- Delays part of the flux in one outer pole of an AC magnet, so that the pull never falls to zero and the magnet does not chatter.
- Datum: axis of the magnet's centre leg; depth counts from the pole face.
- The pole spans 12.5 to 18.5 mm from the axis, in a stack 10 mm thick.
- A slot crosses the pole face from 13.7 to 15.1 mm, 1.8 mm deep. Its lowest 0.6 mm is undercut to 15.4 mm.
- The other magnet half lands on the pole face 500,000 times and must not touch this part.
- Free room: to 21.2 mm from the axis, and 10 mm to each side of the stack's middle.
- It must stay fixed under these blows for life.
- Two per magnet, 600,000 a year.

A closed loop of low resistance is needed around part of the pole, so I blank a one-piece ring from 1.5 mm copper. There is no joint to add resistance or break.

Its 1.2 mm bar lies in the slot, and the ring encloses the outer 3.4 mm of the pole. The eye is 10.5 x 3.6 mm, leaving 0.25 mm at each side of the stack. The other three sides are 1.8 mm wide, more than the sheet thickness, so they punch cleanly and add conductor where there is room. The outside is 14.1 x 6.6 mm and ends 20.4 mm from the axis.

The ring sits on the slot's floor, 0.3 mm below the pole face, so the landing armature misses it. A punch then presses a groove 0.6 mm wide and 0.4 mm deep into the bar. This swells copper into the undercut and locks the ring.

The part in build123d (millimetres):

```python
"""Shading ring, drawn as staked. x counts from the slot's floor toward the pole face, y from the stack's middle, z from the axis of the centre leg."""

from build123d import *

DRAFT = 0.5
STACK = 10
OUTER_LEG = (12.5, 18.5)
RING_Z = 13.8
RING_BAR = 1.2
RING_RIM = 1.8
RING_T = 1.5
RING_EYE = (STACK + 0.5, OUTER_LEG[1] + 0.1 - RING_Z - RING_BAR)
RING_SIZE = (RING_EYE[0] + 2 * RING_RIM, RING_BAR + RING_EYE[1] + RING_RIM)
BEAD_T, BEAD_Z = 0.6, (RING_Z, RING_Z + RING_BAR + 0.4)
CUT = Mode.SUBTRACT


def about(size, middle=0):
    return middle - size / 2, middle + size / 2


def sides(axis, mirror):
    return (1, -1) if axis in mirror else (1,)


def block(x, z, y, at=(0,), mirror="", mode=Mode.ADD, draft=DRAFT, radius=0):
    """A drafted block or pocket over x and z, from its root y[0] to its tip y[1]; repeated at each x of `at` and mirrored in x or z."""
    way = 1 if y[1] > y[0] else -1
    with BuildSketch(Plane((0, y[0], 0), x_dir=(1, 0, 0), z_dir=(0, way, 0))) as root:
        with Locations([(a + i * sum(x) / 2, -way * k * sum(z) / 2) for a in at for i in sides("x", mirror) for k in sides("z", mirror)]):
            Rectangle(x[1] - x[0], z[1] - z[0])
        if radius:
            fillet(root.vertices(), radius)
    extrude(root.sketch, abs(y[1] - y[0]), taper=draft, mode=mode)


staked = True

with BuildPart() as ring:
    with BuildSketch(Plane.YZ):
        with Locations((0, RING_Z + RING_SIZE[1] / 2)):
            RectangleRounded(*RING_SIZE, 0.8)
        with Locations((0, RING_Z + RING_BAR + RING_EYE[1] / 2)):
            Rectangle(*RING_EYE, mode=CUT)
    extrude(amount=RING_T)
    if staked:  # a punch grooves the bar and swells it into the slot's undercut
        block((0, BEAD_T), BEAD_Z, about(STACK), draft=0)
        block((RING_T - 0.4, RING_T), about(BEAD_T, RING_Z + RING_BAR / 2), about(STACK), mode=CUT, draft=0)

result = ring.part
```
